- A guard lifts the front of a 23 kg robot by this grip, with gloves on.
- Load: 250 N upward in the middle of the grip.
- Datum: the plane of two metal collars, 18 mm across, on the robot's front at y = ±74 mm. Forward is positive.
- From each collar a 14 mm spigot runs 36 mm forward. An M6 socket screw with an 18 mm washer is tightened against its end from the front; it must clamp metal only.
- The body's skin lies 2 mm behind the datum.
- Room: 150 mm forward.
- Outdoors, -10 to 40 °C.
- Needed: 40 a year.

Forty a year don't pay for a mould, so the handle is sintered in PA12 as one U-shaped piece. It reaches 84 mm forward. A gloved hand has 124 mm between the arms and 52 mm behind the grip.

The grip is 32 mm deep and 24 mm high, with edges rounded by 5 mm. As a beam between the arms it sees 250 N × 148 mm / 4 = 9.3 N m, which is 3 MPa.

Each arm has a 14.3 mm bore for its spigot, then an 18.6 mm bore from the front for washer and key. The shoulder between them lies 35.8 mm from the arm's end. That is 0.2 mm short of the spigot, so that the screw clamps metal and the nylon can't creep under it. But sintering holds this length only to about ±0.3 mm, so the shoulder can come out 0.1 mm beyond the spigot. Try each arm on its spigot; where the spigot's end doesn't stand proud of the shoulder, face the arm's end until it does by 0.2 mm. The wide bore leaves 2.7 mm of wall, at about 2.5 MPa.

The model, in FreeCAD:

```python
"""Carry handle."""

import FreeCAD as App
import Part
from FreeCAD import Vector

HANDLE_FRONT, HANDLE_Y, HANDLE_W, HANDLE_GRIP, HANDLE_R = -328, 74, 24, 32, 20
STAY_X = -238
SPIGOT_D, SPIGOT_L, SPIGOT_COLLAR_L, HANDLE_WASHER_D, HANDLE_PLAY = 14, 42, 6, 18, 0.2
SIGNS = (-1, 1)

HANDLE_ROOT = STAY_X - SPIGOT_COLLAR_L  # where the arms end


def rounded_box(x, half_width, length, height, radius):
    """A box from x towards +x, with its two upright edges at x rounded."""
    box = Part.makeBox(length, 2 * half_width, height, Vector(x, -half_width, -height / 2))
    corners = [e for e in box.Edges
               if abs(e.CenterOfMass.x - x) < 0.1 and abs(e.CenterOfMass.z) < 0.1]
    return box.makeFillet(radius, corners)


def make_carry_handle():
    """z = 0 is its middle. Forward is -x, and the brief's datum is the plane x = HANDLE_ROOT."""
    out, inner, grip = HANDLE_Y + HANDLE_W / 2, HANDLE_Y - HANDLE_W / 2, HANDLE_FRONT + HANDLE_GRIP
    length = HANDLE_ROOT - HANDLE_FRONT
    handle = rounded_box(HANDLE_FRONT, out, length, HANDLE_W, HANDLE_R)
    handle = handle.cut(rounded_box(grip, inner, length, HANDLE_W + 2, 10))

    edges = [e for e in handle.Edges
             if abs(e.CenterOfMass.z) > HANDLE_W / 2 - 0.1 and e.CenterOfMass.x < HANDLE_ROOT - 0.1]
    handle = handle.makeFillet(5, edges)

    shoulder = STAY_X - SPIGOT_L + HANDLE_PLAY
    for s in SIGNS:
        y = s * HANDLE_Y
        handle = handle.cut(Part.makeCylinder((SPIGOT_D + 0.3) / 2, length + 2,
                                              Vector(HANDLE_FRONT - 1, y, 0), Vector(1, 0, 0)))
        # the wide washers hold it by these shoulders
        handle = handle.cut(Part.makeCylinder((HANDLE_WASHER_D + 0.6) / 2, length,
                                              Vector(shoulder, y, 0), Vector(-1, 0, 0)))
    return handle


result = make_carry_handle()
Part.show(result)
```
